A small air cylinder works a grip lever and has to swing a little as it does. Your part carries its front trunnion on top of an aluminium rail. Datum: the rail's top face, on its centre line. The face is 40 mm wide and has two M8 threads, 28 mm apart along the rail. The cylinder points across the rail. Its swing axis runs parallel to the rail, 60 mm above the face and 11 mm behind the centre line. The trunnion is 50.4 mm wide and the body 48 mm; a shoulder screw of 8 mm enters each end. The cylinder pushes forward with 483 N and pulls with 415 N. Indoors, 48 a year.

The cylinder needs a support on both sides and a foot between them, which is a channel lying on its back. I saw it from extruded 6061-T6 channel, 60.3 x 76.2 x 4.76 mm, and drill it. The legs are 50.8 mm apart inside, so the 50.4 mm trunnion has 0.2 mm a side. The extrusion's tolerance at the open end of such long legs can use that up, so each piece is gauged at the pivot, and one that measures under 50.6 mm there is milled inside the legs to 50.8 mm.

The piece is 38 mm long, from 24 mm behind the centre line to 14 mm in front. That leaves 13 mm from the pivot's centre to the rear edge of the leg.

As the rod pushes, the bracket tips back over the rail's edge, 20 mm from the screws: 483 x 60 / 20 = 1,450 N. The pull is harder on the screws, since the bracket then tips forward over its own front edge, only 14 mm from them: 415 x 60 / 14 = 1,780 N. That is 890 N for each of the two M8, which they carry easily. Each leg sees about 12 MPa. The pivot holes are 8.03 mm, a close fit on the shoulder screws, and the foot holes 9 mm.

The part in CadQuery (millimetres):

```python
"""Cylinder bracket. A channel on its back, along the cylinder, which swings between its legs.

The origin lies on the rail's top face, on its centre line, midway between the screws.
X runs along the rail, Y points up, and Z points forward, the way the rod pushes.
"""

import cadquery as cq

PROFILE_H = 80
CLEAR = {4: 4.5, 5: 5.5, 6: 6.6, 8: 9, 10: 11, 12: 13.5, 16: 17.5, 20: 22}

GRIP_CYLINDER = dict(bore=32, stroke=50, side=48, length=84, rod=12, nose=16, thread=10, end=14, trunnion=(50.4, 14))
LEVER_PIN = 100
BRACKET_BACK = 18
TRUNNION_X = GRIP_CYLINDER["trunnion"][1] / 2 - BRACKET_BACK
BRACKET = (60.325, 76.2, 4.763)
BRACKET_X = (-24, 14)
BRACKET_PITCH = 28
TRUNNION_SCREW = (8, 6, 6, 9.5)

w, h, t = BRACKET
bracket = (
    cq.Workplane("XY", origin=(0, 0, BRACKET_X[0]))
    .polyline([(-w / 2, 0), (w / 2, 0), (w / 2, h), (w / 2 - t, h), (w / 2 - t, t), (t - w / 2, t), (t - w / 2, h), (-w / 2, h)])
    .close()
    .extrude(BRACKET_X[1] - BRACKET_X[0])
    .copyWorkplane(cq.Workplane("XZ"))
    .pushPoints([(-BRACKET_PITCH / 2, 0), (BRACKET_PITCH / 2, 0)])
    .hole(CLEAR[8], t)
    .copyWorkplane(cq.Workplane("YZ", origin=(w / 2, 0, 0)))
    .pushPoints([(LEVER_PIN - PROFILE_H / 2, TRUNNION_X)])
    .hole(TRUNNION_SCREW[0] + 0.03, w)
)

result = bracket
```
